The table of our gear hobbing machine rests on a flat ring way. This part only centres it, through cuts that last hours.

Heights count up from the bed's ways. The table's grey-iron hub narrows downward by 1:20 a side. It is 300 mm across at 190, where the table's underside begins, and ends at 36 on a wider retaining ring. The running play is 0.03 mm on the diameter.

The saddle has a 330 mm bore, which opens to 392 mm above a step at 162. A ground 2.5 mm shim lies on that step, and a thicker one must take up wear. Oil drips in through a 6.6 mm drilling at height 150, at the back.

The side load is 27 kN: 12 kN of cutting and 7 kN of worm separation in line, with 19 kN of worm drive across them. The table turns at about 0.8 rpm. We need 20 a year.

The brief asks for a centring bearing that is reset by its height. I chose CuSn12, which runs well on iron, turned from a centrifugally cast tube and then drilled.

The bore follows the hub's taper, from 285.2 mm at height 42 to 298.7 mm at 177. Lifting the bush closes it, so 0.1 mm more shim takes up 0.01 mm on the diameter. Its lower end stays 6 mm above the retaining ring.

Without the oil groove, 127 mm of length carries the load: 27,000 / (127 × 292) = 0.7 MPa.

A flange 390 mm across and 15.5 mm thick sits on the shim, and its top is 10 mm under the table, which leaves room for thicker shims. Six M8 screws on a 360 mm circle hold it, their heads sunk below the top. One 6.6 mm hole feeds a groove 8 mm wide and about 2.5 mm deep, which carries the oil right round the hub.

CAD program (OpenSCAD, mm):

```openscad
// Table bush.

$fn = 96;
FN_LARGE = 360;
eps = 0.01;

SCREW_CLEARANCE = 9;      // M8
SCREW_COUNTERBORE = 15;
INLET_D = 6.6;
OIL_GROOVE_WIDTH = 8;
RING_WAY_Z = 190;
JOURNAL_D = 300;
TABLE_BUSH_D = JOURNAL_D + 30;
JOURNAL_SLOPE = 1 / 20;
TABLE_BUSH_Z = [42, 180];
TABLE_BUSH_FLANGE = 390;
TABLE_SHIM_Z = 162;
TABLE_SHIM_T = 2.5;
BOLT_CIRCLE_D = 360;
BOLT_COUNT = 6;
BOLT_GRIP = 9;
BOLT_SINK = 12;
JOURNAL_INLET_Z = 150;
JOURNAL_GROOVE_D = 301;

low = TABLE_BUSH_Z[0];
top = TABLE_BUSH_Z[1];
seat = TABLE_BUSH_D / 2;
flange = TABLE_BUSH_FLANGE / 2;
under = TABLE_SHIM_Z + TABLE_SHIM_T;

// A point (radius, z) of the table's taper bearing.
function journal_cone(z) = [JOURNAL_D / 2 + (z - RING_WAY_Z) * JOURNAL_SLOPE, z];

module body() {
    rotate_extrude($fn = FN_LARGE)
        polygon([
            journal_cone(low), journal_cone(top - 3),
            [seat, top], [flange, top], [flange, under],
            [seat, under], [seat, low + 2], [seat - 2, low]
        ]);
}

module oil_groove() {
    translate([0, 0, JOURNAL_INLET_Z - OIL_GROOVE_WIDTH / 2])
        cylinder(d = JOURNAL_GROOVE_D, h = OIL_GROOVE_WIDTH, $fn = FN_LARGE);
}

module oil_inlet() {
    translate([0, seat + eps, JOURNAL_INLET_Z])
        rotate([90, 0, 0])
            cylinder(d = INLET_D, h = 20 + eps);
}

// The clearance holes of the flange screws, counterbored above the heads' seats.
module drill() {
    for (k = [0 : BOLT_COUNT - 1])
        rotate([0, 0, 360 * k / BOLT_COUNT])
            translate([BOLT_CIRCLE_D / 2, 0, TABLE_SHIM_Z]) {
                cylinder(d = SCREW_CLEARANCE, h = BOLT_GRIP + eps);
                translate([0, 0, BOLT_GRIP])
                    cylinder(d = SCREW_COUNTERBORE, h = BOLT_SINK);
            }
}

difference() {
    body();
    oil_groove();
    oil_inlet();
    drill();
}
```
